Five contact pins of a 400 V test plug need a holder that forms the floor of the plug face. Depths run back from that face; angles are seen from the outlet.

- Pins on a 13.25 mm radius at 90° (earth, 7 mm), 162, 234, 306 and 18° (5 mm). Behind a shoulder at depth 2.5 each has a tail 9 mm wide and 18 long. A 3 mm clamp screw, 12 mm behind the shoulder, stands outward to 7 mm from the pin's axis. It is driven from the side, and the pin must not turn.
- Retainer: closes the tails at depth 20.8, with a central hub 6.4 wide and 3.5 high, held by a 2.9 mm screw. Midway between neighbouring pins it has ribs 1.5 thick and 2.5 high, from the hub out to radius 14.3. Outward of each tail stands a tongue 3.1 wide and 2.5 high, 4.7 to 6.1 mm from the pin's axis.
- Plug front: bore radius 24.9, ledge from radius 22.5 at depth 2.5, bays of radius 4.65 at radius 19.5, 54, 126 and 270°.
- Barrel: bosses with 2.3 mm pilot holes in line with the bays, ends at depth 6.
- 40 N a pin, both ways; 8 mm air path between poles; V-0.

Bare tails would stand only 6.6 mm apart, so each gets its own chamber, with walls of 1.2 to 1.5 mm. The chambers alone don't give the 8 mm: along the joint between their open ends and the retainer, the path is still 6.6 mm. The retainer's ribs block it. The shortest way then leads round a rib's outer end, 7.9 mm from each pin's axis: 2 × (7.9 − 4.5) + 1.5 = 8.3 mm. The carrier must not be used with a retainer that lacks these ribs. The chambers hang from a 2.5 mm floor, whose underside takes the pins' shoulders when the plug is pulled out.

A slot about 3.3 mm wide runs up each chamber from its open end. The clamp screw lies in it, which leaves room for the key and stops the pin turning. Because slots and bores all open along the pull, the mould needs no slides. The material is PA6-GF30 V0, stiff enough for a thin floor under load.

Three sunk wells take the screws into the barrel. They fit the plug front's bays and end at depth 5.8, 0.2 mm short of the bosses, so the screws press the floor onto the ledge first. The central boss has a blind pilot hole, leaving the floor whole over the retainer's screw. A flat on the rim keeps the gate mark off the shroud.

The part in FreeCAD (millimetres):

```python
"""Contact carrier. The floor of the plug face, with the terminal chambers hanging from it.

z = 0 is the floor's underside, at depth 2.5; z rises toward the outlet, so the plug face is at z = 2.5.
"""

import FreeCAD as App
import Part
from FreeCAD import Vector
from math import cos, radians, sin, tan

DRAFT = 0.5
SLOPE = tan(radians(DRAFT))
PLAY = 0.15  # a side, between mouldings
NIP = 0.2  # left at the end of a screw boss, so that the screw clamps the housing's rim first
SHROUD_BORE_R = 24.9
PIN_CIRCLE_R = 13.25
PIN_D = 5
EARTH_D = 7
POLES = {"PE": 90, "L1": 162, "L2": 234, "L3": 306, "N": 18}
TAIL_D = 9
TAIL_L = 18
TERMINAL_AT = 6
FLOOR_T, FLOAT, END_FLOAT = 2.5, 0.1, 0.3
GATE_FLAT_X = SHROUD_BORE_R - PLAY - 0.6
CHAMBER_R, CHAMBER_L, SLOT_W = 6.1, TAIL_L + END_FLOAT, 3.3
HUB_H = 3.5
SCREW_HOLE = 3.2
FILLED_PILOT_D = 2.4
SCREW_R = 19.5  # all housing screws stand on this circle
BOSS_D = 6.4
WELL_D, WELL_BORE, WELL_FLOOR = 9, 6, 2
CARRIER_WELL = 6 - NIP
CARRIER_SCREWS = (54, 126, 270)

ORIGIN = Vector(0, 0, 0)
X_AXIS = Vector(1, 0, 0)
Z_AXIS = Vector(0, 0, 1)


def polar(radius, angle, z=0):
    return Vector(radius * cos(radians(angle)), radius * sin(radians(angle)), z)


def drafted(radius, z0, z1):
    """A round body that has this radius at z0 and narrows toward z1."""
    length = abs(z1 - z0)
    return Part.makeCone(
        radius, radius - length * SLOPE, length, Vector(0, 0, z0), Vector(0, 0, z1 - z0)
    )


def pilot(diameter, depth):
    """A drafted pilot hole with a lead-in, running down from z = 0."""
    r, lean = diameter / 2, depth / 2 * SLOPE
    lead_in = Part.makeCone(r + lean, SCREW_HOLE / 2, 0.8, Vector(0, 0, -0.8))
    bore = Part.makeCone(r - lean, r + lean, depth - 0.8, Vector(0, 0, -depth))
    return lead_in.fuse(bore)


def screw_well(height):
    """A sunk seat for a screw's head, rising from z = 0: its body and its hollow."""
    seat = height - WELL_FLOOR
    hollow = drafted(WELL_BORE / 2 + seat * SLOPE, 0, seat).fuse(drafted(SCREW_HOLE / 2, 0, height))
    return drafted(WELL_D / 2, 0, height), hollow


well, hollow = screw_well(CARRIER_WELL)

slot_h = TERMINAL_AT + SLOT_W / 2 + 2 * END_FLOAT
slot_foot = (SLOT_W + 0.2) / 2
slot_top = slot_foot - slot_h / tan(radians(89))
slot_outline = Part.makePolygon([
    Vector(0, -slot_foot, -CHAMBER_L),
    Vector(0, slot_foot, -CHAMBER_L),
    Vector(0, slot_top, slot_h - CHAMBER_L),
    Vector(0, -slot_top, slot_h - CHAMBER_L),
    Vector(0, -slot_foot, -CHAMBER_L),
])
slot = Part.Face(slot_outline).extrude(Vector(CHAMBER_R + 1, 0, 0))
chamber = (
    drafted(CHAMBER_R, 0, -CHAMBER_L)
    .cut(drafted(TAIL_D / 2 + FLOAT + CHAMBER_L * SLOPE, -CHAMBER_L, 0))
    .cut(slot)
)

carrier = Part.makeCylinder(SHROUD_BORE_R - PLAY, FLOOR_T)
# A flat on the rim keeps the gate's vestige clear of the shroud
carrier = carrier.cut(
    Part.makeBox(5, 2 * SHROUD_BORE_R, FLOOR_T, Vector(GATE_FLAT_X, -SHROUD_BORE_R, 0))
)

for pole, angle in POLES.items():
    hole_r = (EARTH_D if pole == "PE" else PIN_D) / 2 + FLOAT
    carrier = carrier.cut(Part.makeCylinder(hole_r, FLOOR_T, polar(PIN_CIRCLE_R, angle)))
    carrier = carrier.fuse(
        chamber.translated(Vector(PIN_CIRCLE_R, 0, 0)).rotated(ORIGIN, Z_AXIS, angle)
    )

for a in CARRIER_SCREWS:
    seat_at = polar(SCREW_R, a, FLOOR_T)
    carrier = carrier.fuse(well.rotated(ORIGIN, X_AXIS, 180).translated(seat_at))
    carrier = carrier.cut(hollow.rotated(ORIGIN, X_AXIS, 180).translated(seat_at))

boss_l = CHAMBER_L - HUB_H
carrier = carrier.fuse(drafted(BOSS_D / 2 + boss_l * SLOPE, 0, -boss_l))
carrier = carrier.cut(
    pilot(FILLED_PILOT_D, boss_l).rotated(ORIGIN, X_AXIS, 180).translated(Vector(0, 0, -boss_l))
)

result = carrier.removeSplitter()
Part.show(result)
```
